This ring round the foot of a 55 kg indoor robot is its bumper: a blow at the front slides it 5 mm back and frees two switches. From the robot's centre on the floor, four shoulder screws (8 mm shoulders, heads facing up at 32 mm, 4 mm of room above them) stand 128 mm ahead and behind, 195 mm to each side. A cover of 510 × 458 mm starts 83 mm up. Two 11 mm springs push forward with 11 N in all at 253 mm ahead, 25 mm to each side, 58 mm up. A steel plate 36 to 40 mm up has a window 23 mm wide, 234 to 243 mm ahead, to hold the ring at rest; a steel edge 234 mm ahead ends the blow. The switch levers, 56 mm to each side, are held forward at 217 mm. Castors sweep circles of 54 mm radius, 165 mm ahead and behind, 125 mm to each side. A foam pad is bonded to the nose. We need 2,000 a year.

The ring must slide dry on screw heads and survive kicks, so I mould it in polypropylene, which is tough and slippery. The wall is 3 mm thick and 48 mm high, drafted 1 degree, with a 7 mm radius at its foot.

An inward flange stiffens it and widens into lugs at the screws. Their slots are 15 × 10 mm: the 8 mm shoulder, 5 mm of travel, and 1 mm all round because a moulding this long varies in shrinkage. The flange is cut back beside the castors, to 4.5 mm inside the cover's outline. In a full blow a front castor that points outwards clears it by about 1.1 mm, and the slots' 1 mm of play to the side brings the flange 0.6 mm nearer, which leaves about 0.5 mm. With its edge at 5.5 mm the wheel could strike it by about 0.5 mm.

At the nose the flange's edge lies 239 mm ahead and meets the steel edge flat after 5 mm. A tab 20 mm wide catches in the window against the springs. Two thin lips stand behind the switch levers and move away in a blow, so a missing skirt also reads as a hit. Ribs on both sides keep each spring on its seat.

The model, in build123d:

```python
"""Skirt."""

import functools
import math
from build123d import *

WALL = 3
RIB = 1.8
DRAFT = 1
STEEL = 4
BASE_PLAN = (255, 229, 520, 700, 150)
GROUND = 28
SKIRT_Z, SKIRT_TOP, SKIRT_OUT, SKIRT_R, SKIRT_FLANGE = GROUND + STEEL, 80, 3.5, 7, 14
BUMP = 5  # travel; the switches let go after 1.3
SKIRT_GUIDES = [(x, y) for x in (-128, 128) for y in (-195, 195)]
SHOULDER_D = 8
BUMP_SPRING_Y = 25
BUMP_SPRING_Z = 58
BUMP_SPRING_D = 11
BUMP_SEAT_X = 253
CATCH_X, CATCH_W, KEEPER_TOP = -241.5, 20, SKIRT_Z + 2 * STEEL  # a tab on the skirt runs in the keeper's window
BUMP_SWITCH_X, BUMP_SWITCH_Y = -226, 56
CASTOR_X = 165
CASTOR_Y = 125
CASTORS = [(x, y) for x in (-CASTOR_X, CASTOR_X) for y in (-CASTOR_Y, CASTOR_Y)]
CASTOR_SWING = 59
BRIDGE_OUT = 211
BRIDGE_FOOT = 23
SWITCH_T = 6.4
SWITCH_PRESSED = 8.7


def tan(degrees):
    return math.tan(math.radians(degrees))


def polar(radius, degrees):
    return radius * math.cos(math.radians(degrees)), radius * math.sin(math.radians(degrees))


def outline(corners, closed=True):
    """A wire through corners (u, v), or (u, v, radius) where the corner is rounded."""
    points, ends, edges = [Vector(c[0], c[1]) for c in corners], [], []
    for k, (point, corner) in enumerate(zip(points, corners)):
        if len(corner) == 2:
            ends.append((point, None, point))
            continue
        back, on = ((points[i % len(points)] - point).normalized() for i in (k - 1, k + 1))
        half, radius = math.radians(back.get_angle(on)) / 2, corner[2]
        leg = radius / math.tan(half)
        ends.append((point + back * leg, point + (back + on).normalized() * (radius / math.sin(half) - radius), point + on * leg))
    for k, (start, middle, stop) in enumerate(ends):
        following = ends[(k + 1) % len(ends)][0]
        if middle is not None:
            edges.append(Edge.make_three_point_arc(start, middle, stop))
        if (closed or k < len(ends) - 1) and (following - stop).length > 1e-6:
            edges.append(Edge.make_line(stop, following))
    return Wire(edges)


def oblong(length, width, radius, centre=(0, 0)):
    return [(centre[0] + i * length / 2, centre[1] + j * width / 2, radius)[:3 if radius else 2] for i, j in ((-1, -1), (1, -1), (1, 1), (-1, 1))]


def prism(shape, start, stop, draft=0, plane=Plane.XY):
    """Corners or a face, extruded from one height over the plane to another, narrowing by the draft."""
    face = shape if isinstance(shape, Face) else Face(outline(shape))
    face, way = face if face.normal_at().Z > 0 else -face, (0, 0, abs(stop - start))
    solid = Solid.extrude_taper(face, way, draft) if draft else Solid.extrude(face, way)
    return plane.location * Pos(0, 0, start) * (solid if stop > start else solid.mirror(Plane.XY))


def plan_arcs(plan):
    """The eight tangent arcs of a rounded square with bulging sides: centre, radius, from and to."""
    half_l, half_w, end_r, side_r, corner_r = plan
    end, side = Vector(half_l - end_r, 0), Vector(0, half_w - side_r)
    span, to_end, to_side = (side - end).length, end_r - corner_r, side_r - corner_r
    swing = math.degrees(math.acos((span**2 + to_end**2 - to_side**2) / (2 * span * to_end)))
    corner = end + (side - end).normalized().rotate(Axis.Z, swing) * to_end
    first, second = ((corner - centre).get_angle(Vector(1, 0)) for centre in (end, side))
    arcs = [(end, end_r, -first, first), (corner, corner_r, first, second), (side, side_r, second, 180 - second), (Vector(-corner.X, corner.Y), corner_r, 180 - second, 180 - first)]
    return arcs + [(-centre, radius, start + 180, stop + 180) for centre, radius, start, stop in arcs]


def arc_wire(arcs, offset):
    return Wire([Edge.make_circle(radius + offset, Plane(centre), start, stop) for centre, radius, start, stop in arcs])


def plan_face(plan, offset):
    return Face(arc_wire(plan_arcs(plan), offset))


def body(plan, rows):
    """The solid that a profile of rows (offset from the plan, z, radius) sweeps out round the plan."""
    faces = [Pos(0, 0, z) * plan_face(plan, offset) for offset, z in (rows[0], rows[-1])]
    for centre, radius, start, stop in plan_arcs(plan):
        out = Vector(*polar(1, start))
        section = Plane(centre + out * radius, out, out.cross(Vector(0, 0, 1)))
        faces += [Face.revolve(section * edge, stop - start, Axis(centre, (0, 0, 1))) for edge in outline(rows, False).edges()]
    return Solid(Shell(faces)).fix()


@functools.cache
def skirt_skin(inset=0):
    foot, top = SKIRT_Z + inset, SKIRT_TOP + inset
    return body(BASE_PLAN, [(-40, foot), (SKIRT_OUT - inset - (SKIRT_TOP - SKIRT_Z) * tan(DRAFT), foot, SKIRT_R - inset), (SKIRT_OUT - inset, top)])


with BuildPart() as skirt:
    add(skirt_skin())
    add(skirt_skin(WALL), mode=Mode.SUBTRACT)
    with BuildSketch(Plane.XY.offset(SKIRT_Z)):  # the flange, with lugs for the guide screws and tongues for the switches
        add(plan_face(BASE_PLAN, -SKIRT_FLANGE))
        with Locations(*[(x - BUMP / 2, y) for x, y in CASTORS]):
            Circle(CASTOR_SWING + BUMP / 2)
        add(plan_face(BASE_PLAN, -4.5), mode=Mode.INTERSECT)  # clears the front castors in a full blow, with the slots' play to the side
        with Locations(*[(x, y + math.copysign(6, y)) for x, y in SKIRT_GUIDES]):
            RectangleRounded(36, 40, 6, mode=Mode.SUBTRACT)
        with Locations(*[(BUMP_SWITCH_X - 2, y) for y in (-BUMP_SWITCH_Y, BUMP_SWITCH_Y)]):
            RectangleRounded(30, 26, 2, mode=Mode.SUBTRACT)
        with Locations((-BRIDGE_OUT - BRIDGE_FOOT - BUMP, 0)):  # a blow ends with this edge flat against the bridge's foot
            Rectangle(5, 2 * BUMP_SWITCH_Y, align=(Align.MAX, Align.CENTER), mode=Mode.SUBTRACT)
        for x, y in SKIRT_GUIDES:  # slots with 1 to spare all round, for shrinkage
            with Locations((x - BUMP / 2, y)):
                RectangleRounded(SHOULDER_D + BUMP + 2, SHOULDER_D + 2, SHOULDER_D / 2 - 0.2)
    extrude(amount=WALL, mode=Mode.SUBTRACT)
    add(prism(oblong(WALL, CATCH_W, 0, (CATCH_X, 0)), SKIRT_Z + WALL, KEEPER_TOP + 2, 0.55))
    for y in (-BUMP_SWITCH_Y, BUMP_SWITCH_Y):  # a lip holds each lever down, and a blow takes it away from the switch
        add(prism(oblong(2, 22, 0, (BUMP_SWITCH_X + SWITCH_PRESSED + 0.9, y)), SKIRT_Z + WALL, KEEPER_TOP + SWITCH_T, DRAFT))
    for y in (-BUMP_SPRING_Y, BUMP_SPRING_Y):  # a seat between two ribs for each spring
        add(prism(oblong(3, RIB, 0, (-BUMP_SEAT_X - 1.35, y)), SKIRT_Z + WALL, BUMP_SPRING_Z + 6, 0.55))
        for side in (-1, 1):
            add(prism(oblong(10, 2, 0, (-BUMP_SEAT_X + 2.5, y + side * (BUMP_SPRING_D / 2 + 1.1))), SKIRT_Z + WALL - 0.5, BUMP_SPRING_Z + 7, 0.55))

result = skirt.part
```
